The left rear corner of a rover's top plate needs a post, 20 a year. Heights count from the deck it stands on; the plate rests on it at 199 mm. At the bottom it fits over a foot block, 20.6 mm wide, 22 mm deep and 28 mm high, with M4 threads in both sides: at 9 mm height, 6 mm from the block's outboard face, and at 22 mm height, 16 mm from it. At the top, a 19 mm wide tab of the plate hangs inside, with M3 threads at 183 and 190 mm. A bracket for the emergency stop lies on the outboard face, held by M4 screws from outside at 94 and 116 mm. The stop takes 100 N down, 67.5 mm behind the post's middle. A hand on the plate, 201 mm up, may push 82 N sideways.

Foot and tab must go inside and screws must be reached, so I use an open channel with its web outboard: 25 × 25 × 2 mm in 6063-T6, sawn to 199 mm and drilled in a jig. Its 21 mm inside width takes the 20.6 mm block.

The sideways push governs. At the upper foot screws it gives 82 N × 179 mm = 14.7 N m. With the two 4.5 mm holes taken out, the section modulus is about 430 mm³, so the stress is 34 MPa. The stop's 6.8 N m bends the channel in its stiffer direction.

Both flanges have 4.5 mm holes for the foot screws. The web has two 3.4 mm holes for the tab, and two 5.4 mm holes for M4 self-clinching nuts, because the stop bracket's screws come from outside.

The model, in build123d:

```python
"""Left post. A rear post with two more holes, for the stop button's bracket."""

from build123d import *

CLEAR = {2.5: 2.9, 3: 3.4, 4: 4.5, 5: 5.5}
CLINCH = {2.5: (4.2, 6.3, 1.5), 3: (4.2, 6.3, 1.5), 4: (5.4, 7.9, 2)}  # hole, body, height of self-clinching nuts
TYRE_D = 146
AXLE_Z = TYRE_D / 2
BODY_H = 58
DECK_Z = AXLE_Z + BODY_H / 2
POST, POST_WALL, POST_L = 25, 2, 199
FOOT_SIDE_HOLES = [(6, 9), (16, 22)]  # from the web, above the deck
TAB_SCREW_Z = (292, 285)
STOP_SCREW_Z = (218, 196)


def post_section():
    """A channel with its web on Y = 0, open toward +Y."""
    with BuildSketch() as section:
        Rectangle(POST, POST, align=(Align.CENTER, Align.MIN))
        with Locations((0, POST_WALL)):
            Rectangle(POST - 2 * POST_WALL, POST, align=(Align.CENTER, Align.MIN), mode=Mode.SUBTRACT)
    return section.sketch


def make_rear_post():
    with BuildPart() as post:
        extrude(post_section(), amount=POST_L)
        with Locations(*[Plane.YZ * Pos(POST_WALL + y, z) for y, z in FOOT_SIDE_HOLES]):
            Hole(CLEAR[4] / 2)
        with Locations(*[Plane.XZ * Pos(0, z - DECK_Z) for z in TAB_SCREW_Z]):
            Hole(CLEAR[3] / 2)
    return post.part


with BuildPart() as post:
    add(make_rear_post())
    with Locations(*[Plane.XZ * Pos(0, z - DECK_Z) for z in STOP_SCREW_Z]):
        Hole(CLINCH[4][0] / 2)

result = post.part
```
